A user sets one end of a rotary drive's swing by moving an absorber round a ring. Design its holder. Datum: the swivel axis and the ring's rear face; x is radial, and the absorber's tail points to -y.

- Ring: aluminium, flat out to radius 52 mm. A rail 1.2 mm high lies between radii 34 and 36 mm, and inside it the ring is open.
- Clamping: an M5 screw at radius 30 mm, 47° toward -y, pulls a nut up under the ring's 4 mm lip. The nut's heel reaches radius 25.6 mm.
- Absorber: M12x1, axis at x = 41.5 mm, 9 mm behind the ring, its front face at y = -11.
- The striking lever needs everything from y = -11 toward +y.
- A switch plate, held by an M3 screw at (33, -20), lies 18 mm behind the ring and must not turn.
- Blows of up to 750 N along the absorber must not shift it.
- Keep within radius 72 mm. 600 a year.

A blow of 750 N at 41.5 mm tries to turn the holder with 31 Nm, and a single M5 screw has to resist it. Friction alone is too uncertain, so the underside has sharp teeth at 1.5 mm pitch that bite into the aluminium ring. This needs a hard, tough steel: 42CrMo4, milled and nickel-plated.

Outside radius 44 the underside is relieved by 0.8 mm, so the clamp force goes into the teeth. A curved groove rides on the ring's rail, and a 3.5 mm rib runs inside its bore. Together they guide the holder on both flanks while it is moved.

The block is 21 x 24 mm and 18 mm thick, and starts at y = -15, clear of the lever. The M12x1 thread runs through all 24 mm of it. A foot only 6 mm thick reaches inward to the clamp screw, whose head sinks in by 1.5 mm.

At the back a raised pad stands beside the switch plate and stops it from turning on its one screw.

The model, in FreeCAD:

```python
"""Near stop holder. z = 0 lies on the ring's rear face; the holder hangs below it, so its toothed underside looks up, toward +z.
It is drawn with y reversed, as the holder of the far stop at the swing's other end, and mirrored in the last step."""

import FreeCAD as App
import Part
from FreeCAD import Vector
from math import acos, atan2, cos, pi, radians, sin

DRUM_D = 105
LIP_D = 68
RAIL_D, RAIL_H, RAIL_PLAY = 72, 1.2, 0.025  # a rail on the lip guides each stop on both flanks, with this play a side
ABSORBER_R = 41.5
HOLDER_X, HOLDER_Y, HOLDER_T = (30, 51), (15, 39), 18
PAD_X, PAD_L, PAD_T = 38, 9, 5
CLAMP_R, CLAMP_ANGLE, FOOT_T, HEAD_SINK, RIB_T, HEEL_R = 30, 47, 6, 1.5, 3.5, 25.6
GRIP_R, GRIP_ANGLE, GRIP_PITCH, GRIP_CREST, GRIP_TEETH, GRIP_RELIEF = 44, 38, 1.5, 0.02, 19, 0.8  # sharp teeth under each holder bite into the stop ring
BRACKET_SCREW = (33, 20)
BRACKET_THREAD = 7
CLAMP_SCREW = (CLAMP_R * cos(radians(CLAMP_ANGLE)), CLAMP_R * sin(radians(CLAMP_ANGLE)))
TAP_DRILL = {3: 2.5, 5: 4.2, 6: 5}
CLEARANCE = {5: (5.5, 9.5, 5.5), 6: (6.6, 11, 6.5)}  # hole, counterbore, its depth
UP, DOWN = Vector(0, 0, 1), Vector(0, 0, -1)


def tube(outer, inner, start, end):
    base = Vector(0, 0, start)
    return Part.makeCylinder(outer / 2, end - start, base).cut(Part.makeCylinder(inner / 2, end - start, base))


def drill(shape, place, direction, d, depth):
    return shape.cut(Part.makeCylinder(d / 2, depth, place, direction))


def tap(shape, place, direction, size, thread, depth):
    shape = drill(shape, place, direction, size, thread)
    return drill(shape, place, direction, TAP_DRILL[size], depth)


FOOT_R = CLAMP_SCREW[1] - HOLDER_Y[0]
RIB_R, GUIDE_R, GUIDE_DEPTH = (HEEL_R + 0.2, LIP_D / 2 - RAIL_PLAY), RAIL_D / 2 + RAIL_PLAY, RAIL_H + 0.1
GRIP_DEPTH = (GRIP_PITCH - GRIP_CREST) / 2
GRIP_GROOVES = [(k - (GRIP_TEETH - 1) / 2) * GRIP_PITCH for k in range(GRIP_TEETH)]  # how far each lies beside the line at GRIP_ANGLE


def holder_outline():
    """The block, and a foot that runs out from its corner round the clamp screw."""
    (x0, x1), (y0, y1) = HOLDER_X, HOLDER_Y
    center = Vector(*CLAMP_SCREW, 0)
    to_corner = Vector(x0, y1, 0) - center
    tangent_angle = atan2(to_corner.y, to_corner.x) + acos(FOOT_R / to_corner.Length)

    def on_foot(angle):
        return center + Vector(FOOT_R * cos(angle), FOOT_R * sin(angle), 0)

    start = Vector(CLAMP_SCREW[0], y0, 0)
    tangent = on_foot(tangent_angle)
    r = 0.8  # rounding of the outer corners
    m = r * (1 - cos(pi / 4))
    edges = [
        Part.LineSegment(start, Vector(x1 - r, y0, 0)),
        Part.Arc(Vector(x1 - r, y0, 0), Vector(x1 - m, y0 + m, 0), Vector(x1, y0 + r, 0)),
        Part.LineSegment(Vector(x1, y0 + r, 0), Vector(x1, y1 - r, 0)),
        Part.Arc(Vector(x1, y1 - r, 0), Vector(x1 - m, y1 - m, 0), Vector(x1 - r, y1, 0)),
        Part.LineSegment(Vector(x1 - r, y1, 0), Vector(x0, y1, 0)),
        Part.LineSegment(Vector(x0, y1, 0), tangent),
        Part.Arc(tangent, on_foot((tangent_angle + 1.5 * pi) / 2), start),
    ]
    return Part.Face(Part.Wire([edge.toShape() for edge in edges]))


def make_rib():
    return holder_outline().extrude(Vector(0, 0, RIB_T)).common(tube(2 * RIB_R[1], 2 * RIB_R[0], 0, RIB_T))


def grip_grooves():
    grooves = []
    for y in GRIP_GROOVES:
        left, tip, right = Vector(0, y - GRIP_DEPTH, 0), Vector(0, y, -GRIP_DEPTH), Vector(0, y + GRIP_DEPTH, 0)
        profile = Part.Face(Part.makePolygon([left, tip, right, left]))
        groove = profile.extrude(Vector(GRIP_R + 1, 0, 0))
        groove.rotate(Vector(0, 0, 0), Vector(0, 0, 1), GRIP_ANGLE)
        grooves.append(groove)
    return Part.makeCompound(grooves).cut(Part.makeCylinder(GUIDE_R - 1, RIB_T, Vector(0, 0, -RIB_T / 2)))


def make_far_stop_holder():
    holder = holder_outline().extrude(Vector(0, 0, -HOLDER_T - PAD_T))
    # foot for the clamp screw
    holder = holder.cut(Part.makeBox(50, 100, 50, Vector(HOLDER_X[0] - 50, -50, -FOOT_T - 50)))
    # the pad that is left keeps the switch bracket from turning
    holder = holder.cut(Part.makeBox(50, 100, 50, Vector(PAD_X - 50, -50, -HOLDER_T - 50)))
    holder = holder.cut(Part.makeBox(120, 50, 50, Vector(-60, HOLDER_Y[0] + PAD_L, -HOLDER_T - 50)))
    holder = holder.fuse(make_rib()).removeSplitter()  # runs in the stop ring's bore
    holder = holder.cut(tube(2 * GUIDE_R, 2 * RIB_R[1], -GUIDE_DEPTH, 0))  # rides on the rail
    holder = holder.cut(tube(2 * DRUM_D, 2 * GRIP_R, -GRIP_RELIEF, 0))  # only the toothed pad bears
    holder = holder.cut(grip_grooves())
    holder = drill(holder, Vector(*CLAMP_SCREW, RIB_T), DOWN, CLEARANCE[5][0], RIB_T + FOOT_T)
    holder = drill(holder, Vector(*CLAMP_SCREW, -FOOT_T), UP, CLEARANCE[5][1], HEAD_SINK)
    holder = drill(holder, Vector(ABSORBER_R, HOLDER_Y[1], -HOLDER_T / 2), Vector(0, -1, 0), 12, HOLDER_Y[1] - HOLDER_Y[0])  # M12x1
    holder = tap(holder, Vector(*BRACKET_SCREW, -HOLDER_T), UP, 3, BRACKET_THREAD, BRACKET_THREAD + 2)
    return holder.removeSplitter()


result = make_far_stop_holder().mirror(Vector(0, 0, 0), Vector(0, 1, 0))
Part.show(result)
```
